Four separate arms meet at the centre of a small racing drone, lying on a base plate. This part holds them down from above. Origin at the craft's centre, in mm.

- The arms are 5 thick and about 12 wide, at 41.5 degrees to the x axis.
- M3 screws come up from below at (±7.5, ±6.6) and (±15.25, ±15.25). They must tighten from below, with no tool above.
- The outer four screws continue upward to carry circuit boards on 6 mm round spacers.
- A board's underside lies 7 above the arms.
- Pillars of 5 diameter stand at (±12.6, 24) and (±12, -27.5).
- Each motor lifts with 10.5 N, 109 from the centre.
- Yearly need: 2,000.

Tightening from below calls for fixed threads, so the eight holes are 4.2 mm seats for M3 press nuts. The nuts' flanges sit on top, and the screws pull them into the plate. Tapping a 2 mm plate directly would leave only four turns of thread.

I mill the plate from 2 mm 7075-T6. Its strength matters at the four lobes, which follow the arms out to 30 mm from the centre. Full lift levers an arm about its root and presses on the lobe's end with 10.5 x 106 / 27 = 41 N. The nut is 8.4 mm further in, and about 7 mm of width remains beside its hole, so the stress is about 73 MPa against a yield of 503.

Between the lobes the outline is cut back to save weight, and it passes the nearest pillar with over 1 mm to spare. An upward crash blow of some 70 N at a motor would start to bend a lobe. That is the plate's known limit.

The model, in CadQuery:

```python
"""Clamp plate."""

import math
import cadquery as cq

ARM_ANGLE = 41.5  # from the cross axis
PLATE_T = 2
STACK = 30.5  # the standard board pattern, M3
STACK_HOLES = [(sx * STACK / 2, sy * STACK / 2) for sx in (-1, 1) for sy in (-1, 1)]
ROOT_SCREW_R = 10
PRESS_NUT_HOLE = 4.2
CLAMP_OUTLINE = [(11, -17.5, 8), (18.6, -24.2, 3), (24.5, -17.5, 3), (17, -6, 12),
                 (17, 6, 12), (24.5, 17.5, 3), (18.6, 24.2, 3), (11, 17.5, 8)]
ROTORS = [("rear right", -1, 1, -1, -30, 27), ("front right", -1, -1, 1, 46, 5), ("rear left", 1, 1, 1, -10, 8), ("front left", 1, -1, -1, 2, 0)]


def polar(r, angle):
    return r * math.cos(math.radians(angle)), r * math.sin(math.radians(angle))


def both_halves(half):
    """A closed outline from its half at +x."""
    return half + [(-x, *rest) for x, *rest in reversed(half) if x]


def rounded(corners, thickness):
    """A plate through the corners (x, y, radius)."""
    body = cq.Workplane("XY").polyline([(x, y) for x, y, _ in corners]).close().extrude(thickness)
    for x, y, radius in corners:
        body = body.edges(cq.selectors.NearestToPointSelector((x, y, thickness / 2))).fillet(radius)
    return body


ROOT_SCREWS = [(sx * x, sy * y) for x, y in [polar(ROOT_SCREW_R, ARM_ANGLE)] for _, sx, sy, *_ in ROTORS]
ARM_SCREWS = ROOT_SCREWS + STACK_HOLES

plate = (
    rounded(both_halves(CLAMP_OUTLINE), PLATE_T)
    .faces(">Z").workplane(origin=(0, 0, 0))
    .pushPoints(ARM_SCREWS)
    .hole(PRESS_NUT_HOLE)  # seats of the press nuts
)

result = plate
```
